This short shaft carries a diamond wheel that grinds granite under water at 4,000 rpm. z = 0 is the face of the leg that holds it, +z toward the wheel.

- Two taper roller bearings, 25 mm bore, have their inner rings at z = −2 to 13 and 15 to 30, with a 2 mm shim between.
- A pulley of 20 mm bore, for a 6 mm wide key 14 mm long, presses on the first ring at z = −2. An end washer with an M8 screw seats in the pulley at z = −26 and clamps the stack.
- A 35 mm lip seal runs just beyond the bearings, from z = 30.5 to 37.5, and its lip touches the shaft at about 35.4. The fixed housing ends at z = 37.5.
- The wheel has a 65 mm pilot bore and seats at z = 45, with four M6 screws on 50 mm.
- Grease must reach the bearings and the inner side of the seal's lip from an M6 nipple on the wheel side.
- Torque 17 N m, 36 at peak. Radial load at z = 27: 1 kN, 25 kN if jammed.
- Four a year.

Grit, water and a seal lip call for a surface that is both hard and stainless, so I choose 420. It is turned, hardened through, then ground on bearing seats, seal land and flange.

Diameters rise toward the wheel: 19.98 mm for the pulley, 25.01 mm for a light press in the bearings, 35 mm at the seal, 64.96 mm for the wheel's pilot. The shoulder at z = 30 stops the outer bearing. The other end stops at −25.5, half a millimetre inside the washer's seat, so the washer clamps pulley and rings and not the shaft.

The flange begins at 38, 0.5 mm off the housing. It is 7 mm thick, threaded through for the four wheel screws.

The jam load acts at z = 27, within the outer bearing's width, so it hardly bends the shaft between the bearings. It comes in through the flange, though, and bends the neck at z = 38 with 25 kN × 11 mm = 275 N m. On 35 mm diameter that is 65 MPa, which hardened 420 bears easily. At 36 N m the key presses on its slot with 3,600 N / (8 × 3.5 mm²) = 129 MPa.

The nipple's bore runs in from the wheel end and meets a 2 mm cross hole at z = 33, under the seal but on the bearings' side of its lip.

The part in CadQuery (millimetres):

```python
"""Spindle."""

import cadquery as cq

BEARING_BORE = 25
BEARING_T = 15
BEARING_Z = -2
BEARING_SHIM = (BEARING_BORE + 0.1, 35, 2)
WEB_LOW = BEARING_Z + BEARING_T
WEB_HIGH = WEB_LOW + BEARING_SHIM[2]
SHOULDER_Z = WEB_HIGH + BEARING_T
SHAFT_SEAT = BEARING_BORE + 0.01
SEAL_D = 35
HOUSING_TOP = 37.5
GREASE_HOLE = 2
GREASE_HOLE_Z = 33
LABYRINTH_D = 65
LABYRINTH_GAP = 0.5
SPINDLE_FLANGE_Z = HOUSING_TOP + LABYRINTH_GAP
PULLEY_BORE, PULLEY_KEY, PULLEY_KEY_Z, SHAFT_END = 20, (6, 6, 14), -15, -25.5  # DIN 6885
WHEEL_SEAT = 45
WHEEL_PCD = 50
SPINDLE_OUT = [(PULLEY_BORE / 2 - 0.51, SHAFT_END), (PULLEY_BORE / 2 - 0.01, SHAFT_END + 0.5), (PULLEY_BORE / 2 - 0.01, BEARING_Z + 0.5), (SHAFT_SEAT / 2 - 0.5, BEARING_Z + 0.5), (SHAFT_SEAT / 2, BEARING_Z + 1),
               (SHAFT_SEAT / 2, SHOULDER_Z), (SEAL_D / 2 - 0.8, SHOULDER_Z), (SEAL_D / 2, SHOULDER_Z + 1.6), (SEAL_D / 2, SPINDLE_FLANGE_Z),
               (LABYRINTH_D / 2 - 0.02, SPINDLE_FLANGE_Z), (LABYRINTH_D / 2 - 0.02, WHEEL_SEAT - 0.5), (LABYRINTH_D / 2 - 0.52, WHEEL_SEAT)]
SHAFT_THREAD = 17
NIPPLE_THREAD = 10
PITCH = {6: 1, 8: 1.25}


def core_drill(d):
    return round((d - PITCH[d]) * 10 + 0.01) / 10


def tap_blind(d, depth):
    """A blind tapped hole, down from the origin."""
    core = core_drill(d)
    core_depth = depth + 3 * PITCH[d]
    return half_section([(d / 2, 0), (d / 2, -depth), (core / 2, -depth), (core / 2, -core_depth)],
                        [(0, 0), (0, -core_depth - 0.3 * core)]).revolve(360, (0, 0), (0, 1))


def half_section(outside, inside=None):
    inside = inside or [(0, outside[0][1]), (0, outside[-1][1])]
    return cq.Workplane("XZ").polyline([*outside, *inside[::-1]]).close()


def keyway(shaft_d, key, z):
    """A DIN 6885 keyway on the +x side of a shaft."""
    return (
        cq.Workplane("YZ", origin=(shaft_d / 2 - key_depth(key), 0, z))
        .slot2D(key[2], key[0], 90)
        .extrude(key[1])
    )


def key_depth(key):
    return key[1] / 2 + 0.5


wheel_holes = (
    cq.Workplane("XY", origin=(0, 0, WHEEL_SEAT))
    .polarArray(WHEEL_PCD / 2, 45, 360, 4)
    .circle(6 / 2)
    .extrude(SPINDLE_FLANGE_Z - WHEEL_SEAT)
)
grease_hole = (
    cq.Workplane("YZ", origin=(SEAL_D / 2, 0, GREASE_HOLE_Z))
    .circle(GREASE_HOLE / 2)
    .extrude(-(SEAL_D / 2 - 1))
)

spindle = (
    half_section(SPINDLE_OUT)
    .revolve(360, (0, 0), (0, 1))
    .cut(keyway(PULLEY_BORE, PULLEY_KEY, PULLEY_KEY_Z))
    .cut(tap_blind(8, SHAFT_THREAD).rotate((0, 0, 0), (1, 0, 0), 180).translate((0, 0, SHAFT_END)))
    .cut(wheel_holes)
    .cut(tap_blind(6, NIPPLE_THREAD).translate((0, 0, WHEEL_SEAT)))
    .cut(grease_hole)
)

result = spindle
```
